This is the flashing part of a casting lure. Towed, it stands out from a wire shaft and circles it; in the cast it folds back along the shaft.

It hangs from a small brass bow that passes through it. The bow's band is 1.2 mm wide and 0.6 mm thick, with 2.4 mm of open height between bow and shaft. To fit the blade, one end of the bow, 1.2 × 1.2 mm, must pass through first.

Take the point where it hangs as datum. Folded back, it must end short of the hook's points, 34 mm behind.

It should start to turn at 0.5 m/s and bear being towed at 2 m/s. It may weigh 2.3 g at most. One face should be bright and the other coloured. It works in fresh water and knocks against stones. Make 200,000 a year.

The blade has to catch water at low speed, so it is a broad egg-shaped dish: 34.5 × 17.6 mm, widest beyond its middle. Its tip lies 32.4 mm behind the hole, short of the hook's points.

The dish is curved at 70 mm radius along and 18 mm across, which makes it about 2.3 mm deep at its widest. That gives water a hollow to push on and stiffens the sheet.

The material is 0.5 mm brass C260, ductile enough to cup and bright when bare. Mass is about 470 mm² × 0.5 mm × 8.5 g/cm³ = 2.0 g.

The 2.4 mm hole passes the bow's 1.2 × 1.2 mm end, which is 1.7 mm across corners, and leaves the blade loose on the band. The nose keeps 0.9 mm of metal round the hole, which fits easily under the bow.

The blade is pierced and blanked to net size, then cupped. The dish is shallow and the outline has no corners, so the rim needs no trim. It is tumbled, and the convex face is painted.

The part in CadQuery (millimetres):

```python
"""Blade. The origin is the hole's centre on the convex face, which looks toward +z."""

import cadquery as cq
from math import cos, radians, sin, sqrt

HOLE, NOSE_R, NOSE_ANGLE, BLADE_TIP = 2.4, 2.1, 126, 32.4
BLADE_EDGE = [(4, 5.3), (10, 7.8), (17, 8.8), (24, 8.1), (29, 6.2), (31.4, 3.6)]
SHEET, CROWN_X, DISH_ALONG, DISH_ACROSS = 0.5, 15, 70, 18  # thickness, crown and radii of the dish


def blade_outline():
    c, s = cos(radians(NOSE_ANGLE)), sin(radians(NOSE_ANGLE))
    return (
        cq.Workplane("XY", origin=(0, 0, -5))
        .moveTo(NOSE_R * c, NOSE_R * s)
        .threePointArc((-NOSE_R, 0), (NOSE_R * c, -NOSE_R * s))
        .spline(
            [(x, -y) for x, y in BLADE_EDGE] + [(BLADE_TIP, 0)] + BLADE_EDGE[::-1] + [(NOSE_R * c, NOSE_R * s)],
            tangents=[(s, c), (-s, c)],
            scale=False,
            includeCurrent=True,
        )
        .close()
    )


def dish(depth, thickness):
    """A layer of the barrel form to which the blade is dished, from `depth` below its convex face."""
    crown = DISH_ALONG - sqrt(DISH_ALONG**2 - CROWN_X**2)
    spindle = crown - DISH_ACROSS
    upper, lower = DISH_ALONG - depth, DISH_ALONG - depth - thickness

    def arc_point(radius, angle):
        return (
            CROWN_X + radius * cos(radians(angle)),
            crown - DISH_ALONG + radius * sin(radians(angle)),
        )

    return (
        cq.Workplane("XZ")
        .moveTo(*arc_point(upper, 68))
        .threePointArc(arc_point(upper, 90), arc_point(upper, 112))
        .lineTo(*arc_point(lower, 112))
        .threePointArc(arc_point(lower, 90), arc_point(lower, 68))
        .close()
        .revolve(120, (0, spindle), (1, spindle))
        .rotate((0, 0, spindle), (1, 0, spindle), -60)
    )


blade = blade_outline().moveTo(0, 0).circle(HOLE / 2).extrude(10).intersect(dish(0, SHEET))

result = blade
```
